This is the main platform of a small indoor robot base, 200 a year, and everything else bolts to it. From its centre, x forward and y left: 3/8 in post bolts at x ±127, y ±127; two motor brackets, each 88.9 mm wide along x, on #10 screws at x 42.85 and 96.85, y ±34 and ±72; a caster on 1/4 in bolts at x -133.95 and -89.45, y ±35; and a grommet for a 12.7 mm hole at x 69.85, y 0, its leads rising through it. The platform must cover two tyres below it, which reach x 146 and y ±146.2, within 370 mm square. It carries 134 N at its centre, between axle (x 69.85) and caster (x -111.7), takes 17.7 N m from a bracket when a wheel is shoved sideways, and must let customers fix equipment almost anywhere with hand tools.

Fixing almost anywhere with hand tools calls for a deck that takes wood screws, so it is plywood, routed in one setting with all 17 holes and left bare for dry rooms. A 304.8 mm square covers the tyres with about 6 mm to spare at the front and sides.

The shove sets the thickness. At 9.5 mm, a strip as wide as the bracket, less its two screw holes, sees 17,700 / (78.5 x 9.5² / 6) = 15 MPa, which softwood plywood should bear along its face grain. So the face grain must run from side to side, along y, and the cutting order must say so, as a square doesn't show it. Turned the other way, a sheet of three equal plies has only its core to take the shove, with a ninth of the section modulus: 9 x 15 = 135 MPa, which would break it. The payload makes 134 x 69.85 x 111.7 / 181.55 = 5.8 N m over the full width, only 1.3 MPa. That bends the sheet across its face grain, but even on the core alone it is about 11 MPa, which the core should bear.

The holes are clearance holes: 11.1 mm for the posts, 7.9 for the caster and 5.2 for the bracket screws. The last are the closest fit, so the screws stand where the layout puts them. The lead hole has a 1 mm countersink on top, which eases the grommet in.

The model, in CadQuery:

```python
"""Lower deck. The plywood's face grain runs along y."""

import cadquery as cq

DECK = 304.8
DECK_T = 9.5  # 3/8 in plywood
POST_PITCH = 254
POST_HOLE = 11.1  # 7/16 in drill
WIRE_HOLE, WIRE_CHAMFER = 12.7, 1
POSTS = [(sx * POST_PITCH / 2, sy * POST_PITCH / 2) for sx in (-1, 1) for sy in (-1, 1)]
FRONT_LINE = 38.1  # the bracket's edge, from the deck's front
BRACKET_W = 88.9
DRIVE_HOLE = 5.2  # 13/64 in drill
DRIVE_PITCH, DRIVE_ROWS = 54, (72, 34)  # along the base; from its centre line
AXLE_X = DECK / 2 - FRONT_LINE - BRACKET_W / 2
DRIVE_HOLES = [(AXLE_X + sx * DRIVE_PITCH / 2, sy * row) for sy in (-1, 1) for row in DRIVE_ROWS for sx in (-1, 1)]
CASTER_D = 76.2
CASTER_TRAIL = 28
CASTER_OVERHANG = 25.4
CASTER_PITCH = (44.5, 70)
CASTER_HOLE = 7.9
SWIVEL_X = -DECK / 2 - CASTER_OVERHANG + CASTER_D / 2 + CASTER_TRAIL
CASTER_HOLES = [(SWIVEL_X + sx * CASTER_PITCH[0] / 2, sy * CASTER_PITCH[1] / 2) for sx in (-1, 1) for sy in (-1, 1)]


def make_upper_deck():
    return (
        cq.Workplane("XY")
        .box(DECK, DECK, DECK_T, centered=(True, True, False))
        .faces(">Z")
        .workplane()
        .pushPoints(POSTS)
        .hole(POST_HOLE)
    )


result = (
    make_upper_deck()
    .faces(">Z")
    .workplane()
    .pushPoints(DRIVE_HOLES)
    .hole(DRIVE_HOLE)
    .pushPoints(CASTER_HOLES)
    .hole(CASTER_HOLE)
    .pushPoints([(AXLE_X, 0)])
    .cskHole(WIRE_HOLE, WIRE_HOLE + 2 * WIRE_CHAMFER, 90)
)
```
